Covers the ball nut on top of a robot's forearm, and takes the blow when the tool shaft reaches its lower end of travel.

- Datum: forearm's top face z = 0, shaft axis.
- Shaft: Ø16, with ball grooves 0.9 mm deep along it; slides and turns.
- Nut: its fixed ring is Ø48 up to z = 4; the turning steel nut is Ø28 up to z = 15.
- Forearm: four M3 threads, 7.5 mm deep, on Ø67; inside them a Ø63 recess, 1 mm deep, with a foam gasket.
- A urethane bumper, Ø34 × 4 mm, lies on top. A Ø31 collar on the shaft must meet it at z = 23.
- Under the bumper a felt wiper, Ø22 × 2 mm, closes round the shaft (IP54).
- Push on the bumper: up to 375 N from the drive.
- Room: Ø85. Yearly need: 150.

With the bumper's top at z = 23 and 4 mm of bumper, the cap's own top lies at z = 19. There a boss of Ø34 carries the bumper over its full width.

Below it the cap widens to a Ø62 dome, 12 mm high, which clears the nut's ring by 1 mm a side and 2 mm above. A 1.5 mm flange, Ø73, takes the screws outside the gasket. The dome is cut away round each screw head.

The blow needs thought, because nylon is soft. The boss has a lid 3 mm thick whose underside is at z = 16, only 1 mm over the steel nut. In a crash the lid can bend by that much and then rests on steel, so it can't be punched through.

The Ø17 hole leaves the shaft 0.5 mm a side, and a Ø22.4 recess, 2 mm deep, holds the wiper; outside it the lid keeps its full 3 mm. The stepped, hollow shape prints in one piece from PA12 powder; it is smoothed and painted.

CAD program (CadQuery, mm):

```python
"""Upper cap."""

import math
import cadquery as cq

SHAFT_D = 16
CAP_BOSS_D, BUMPER_T = 34, 4                # the boss carries a urethane bumper of its own diameter and colour
TOP_CAP = (73, 62, 12, 23)                # flange, dome, dome height, overall height
CLEAR = {3: 3.4, 4: 4.5, 5: 5.5}


def ring_of(count, diameter, start=0.0, x=0.0):
    """Points evenly spaced on a circle about (x, 0)."""
    turns = [math.radians(start + 360 * k / count) for k in range(count)]
    return [(x + diameter / 2 * math.cos(a), diameter / 2 * math.sin(a)) for a in turns]


NUT_RING = 48
CAP_WALL = 2
FOAM_PLAY = 0.2
WIPER = (22, 14.2, 2)                       # oiled felt ring, which reaches the floor of the shaft's grooves: outside, bore, thickness
CAP_LID = 3                                 # under the bumper; it ends 1 mm from the steel nut, which backs it in a crash
TOP_CAP_SCREWS = ring_of(4, 67, 60)


def rounds(points, d, low, high):
    """Upright cylinders between two heights."""
    return cq.Workplane("XY").workplane(offset=low).pushPoints(points).circle(d / 2).extrude(high - low)


AXIS = [(0, 0)]
CAP_FLANGE_T = 1.5

flange, dome, depth, _ = TOP_CAP
boss, room, height, ceiling = CAP_BOSS_D / 2, NUT_RING / 2 + 1, TOP_CAP[3] - BUMPER_T, depth - 3 * CAP_WALL

result = (
    cq.Workplane("XZ")
    .polyline([(room, 0), (flange / 2, 0), (flange / 2, CAP_FLANGE_T), (dome / 2, CAP_FLANGE_T), (dome / 2 - 1, depth), (boss, depth), (boss, height),
               (SHAFT_D / 2 + 0.5, height), (SHAFT_D / 2 + 0.5, height - CAP_LID), (boss - CAP_WALL, height - CAP_LID),
               (boss - CAP_WALL, ceiling), (room, ceiling)])
    .close()
    .revolve(360, (0, 0, 0), (0, 1, 0))
    .edges("%CIRCLE")
    .filter(lambda e: abs(e.radius() - (dome / 2 - 1)) < 1e-4)
    .fillet(3.5)
    .cut(rounds(AXIS, WIPER[0] + 2 * FOAM_PLAY, height - WIPER[2], height))
    .cut(rounds(TOP_CAP_SCREWS, 7, CAP_FLANGE_T, depth))
    .cut(rounds(TOP_CAP_SCREWS, CLEAR[3], 0, CAP_FLANGE_T))
)
```
